To find its zero position, a robot's turning column carries a sprung feeler pin that looks for a small dimple on the fixed base. The base is too low for the pin to reach, so a post must bring the dimple up to it.

The post screws into an M12 thread, 20 mm deep, in a flat boss 26 mm across. Heights count from that boss. The feeler's tip rests at 390 mm and should be 2 mm clear of the post. The column's underside turns past at 392 mm. A sheet drum stands 15 mm from the post's axis.

Assume that the feeler drags sideways with 10 N. The post stands 432 mm from the turning axis, so 0.1 mm of bending already costs 0.013 degrees. The space is dusty and can be damp. We need 300 a year, one per robot.

Stiffness decides the diameter. A 25 mm bar, 388 mm tall, bends by F L³ / 3 E I = 0.05 mm under 10 N, or 0.006 degrees at the turning axis. A 15 mm bar would bend by almost 0.4 mm. At 25 mm the post still clears the drum by 2.5 mm.

The height of 388 mm gives the feeler its 2 mm and stays 4 mm below the column.

I turn it from bright C45 bar, whose outside needs no machining, and zinc plate it against rust. The foot is an M12 stud 16 mm long. A relief groove at its root lets the shoulder sit flat on the boss, which keeps the post upright.

The top has a 3 mm chamfer and, in its centre, a drilled dimple 6 mm wide. Because the dimple lies on the axis, it is in the right place however far the thread turns.

CAD program (build123d, mm):

```python
"""Gauge post."""

import math
from collections import namedtuple
from build123d import *

X = Vector(1, 0, 0)
Z = Vector(0, 0, 1)


def frame(at, z, x=None):
    """A place whose z axis points along z."""
    z = Vector(z)
    return Plane(origin=at, z_dir=z, x_dir=x or (X if abs(z.X) < 1e-9 else Z.cross(z))).location


def polar(r, angle):
    return r * math.cos(math.radians(angle)), r * math.sin(math.radians(angle))


def outline(points):
    """A face through corners (x, y), or (x, y, radius) where they are rounded."""
    p, stops, edges = [Vector(*q[:2]) for q in points], [], []
    for k, q in enumerate(points):
        a, b = (p[k - 1] - p[k]).normalized(), (p[(k + 1) % len(p)] - p[k]).normalized()
        if len(q) > 2 and q[2]:
            half = math.acos(a.dot(b)) / 2
            back = q[2] / math.tan(half)
            stops.append([p[k] + a * back, p[k] + (a + b).normalized() * (q[2] / math.sin(half) - q[2]), p[k] + b * back])
        else:
            stops.append([p[k]])
    for here, following in zip(stops, stops[1:] + stops[:1]):
        if len(here) == 3:
            edges.append(Edge.make_three_point_arc(*here))
        if (here[-1] - following[0]).length > 1e-6:
            edges.append(Edge.make_line(here[-1], following[0]))
    return Face(Wire(edges))


def hull(*circles):
    """The face that a band round circles (x, y, r), given anticlockwise, encloses."""
    pairs = list(zip(circles, circles[1:] + circles[:1]))
    leave = [math.degrees(math.atan2(b[1] - a[1], b[0] - a[0]) - math.acos((a[2] - b[2]) / math.dist(a[:2], b[:2]))) for a, b in pairs]
    edges = []
    for k, (a, b) in enumerate(pairs):
        span = (leave[k] - leave[k - 1]) % 360
        arc = [Vector(*a[:2]) + polar(a[2], leave[k] - span * f) for f in (1, 0.5, 0)]
        edges += [Edge.make_three_point_arc(*arc), Edge.make_line(arc[2], Vector(*b[:2]) + polar(b[2], leave[k]))]
    return Face(Wire(edges))


def half_section(points):
    """The sketch of a round piece from corners (r, z), to be revolved about Z."""
    return Plane.XZ * outline(points)


def turned(points, at=Location()):
    return at * Rot(0, 0, 200) * Solid.revolve(half_section(points), 360, Axis.Z)


def slab(sketch, z0, z1, at=Location(), low=0, high=0):
    """A sketch extruded from z0 to z1, its lower and upper edges rounded."""
    solid = Solid.extrude(Pos(0, 0, z0) * sketch, Z * (z1 - z0))
    for radius, end in ((low, 0), (high, -1)):
        if radius:
            solid = solid.fillet(radius, solid.faces().sort_by(Axis.Z)[end].edges())
    return at * solid


def cut(*solids):
    add(list(solids), mode=Mode.SUBTRACT)


Drilled = namedtuple("Drilled", "at along d depth thread full pitch flat", defaults=(0, 0, 0, False))


class Slotted(Drilled):
    """A hole drawn out 1 mm along the radius; this post has none."""


def drill(holes):
    tools = [slab(hull((-0.5, 0, h.d / 2), (0.5, 0, h.d / 2)), -0.5, h.depth, frame(h.at, h.along, (h.at.X, h.at.Y, 0))) for h in holes if isinstance(h, Slotted)]
    for h in (h for h in holes if not isinstance(h, Slotted)):
        mouth = [(h.thread / 2, -0.5), (h.thread / 2, h.full), (h.d / 2, h.full)] if h.thread else [(h.d / 2, -0.5)]
        tip = h.depth + (0 if h.flat else 0.3 * h.d)
        tools.append(turned([(0, -0.5), *mouth, (h.d / 2, h.depth), (0, tip)], frame(h.at, h.along)))
    cut(*tools)


GAUGE_POST_L = 388
POST_RELIEF, POST_NOTCH = (-4, 0, 4.7), Drilled(Vector(0, 0, GAUGE_POST_L), -Z, 6, 1)
GAUGE_POST = [(0, -16), (5, -16), (6, -15), (6, POST_RELIEF[0]), (POST_RELIEF[2], POST_RELIEF[0]), (POST_RELIEF[2], 0), (12.5, 0),
              (12.5, GAUGE_POST_L - 3), (9.5, GAUGE_POST_L), (0, GAUGE_POST_L)]

with BuildPart() as post:
    revolve(half_section(GAUGE_POST), Axis.Z)
    drill([POST_NOTCH])

result = post.part
```
